Inside a lamp arm's spring strut, a rod draws a compression spring against a guide as the arm is lowered. This piece ends that travel before the spring is solid. Distances are along the rod from the washer that the spring stands on.

- The guide must stop 116 mm from the washer. The spring would be solid at 97.5.
- Rod: 5 mm across, threaded for the first 11 mm and plain after that.
- Spring: 7.2 mm bore, and it slides past this piece.
- Guide: acetal, with a 5.5 mm mouth that faces the washer.
- Load at the stop: 70 N, pressing the piece between guide and washer.
- It must not slide along the rod or rattle when the arm is raised.
- Each lamp needs two: 40,000 a year.

Only a thin sleeve fits between rod and spring. Drawn 6063 aluminium tube, 6.5 mm across with a 0.6 mm wall, slips over the rod with 0.15 mm a side and leaves 0.35 mm to the spring. Sawing it to 116 mm sets the stop, so no other operation needs accuracy.

The load is light. Over the tube's 11.1 mm² it is 6 MPa. On the ring that meets the acetal guide, about 9.4 mm², it is 7.4 MPa.

Once the tube is on the rod, a band 5 mm long is crimped down to the rod's 5 mm. The band lies 6 mm from the guide's end, so it grips plain rod, far from the thread. The crimp only keeps the tube in place; the stop's load goes straight through to the washer.

The part in FreeCAD (millimetres):

```python
"""Inner stop tube."""

import FreeCAD as App
import Part
from FreeCAD import Vector

ROD_D = 5
STOP_D, STOP_WALL, STOP_L = 6.5, 0.6, {"inner": 116, "outer": 94}

d = STOP_D
wall = STOP_WALL
length = STOP_L["inner"]
onto = ROD_D

r, grip = d / 2, onto / 2 + wall
side = [(r, 0), (r, length - 12), (grip, length - 11), (grip, length - 6), (r, length - 5), (r, length)]

profile = side + [(x - wall, z) for x, z in side[::-1]]
points = [Vector(x, 0, z) for x, z in profile + profile[:1]]

result = Part.Face(Part.makePolygon(points)).revolve(Vector(0, 0, 0), Vector(0, 0, 1), 360)
Part.show(result)
```
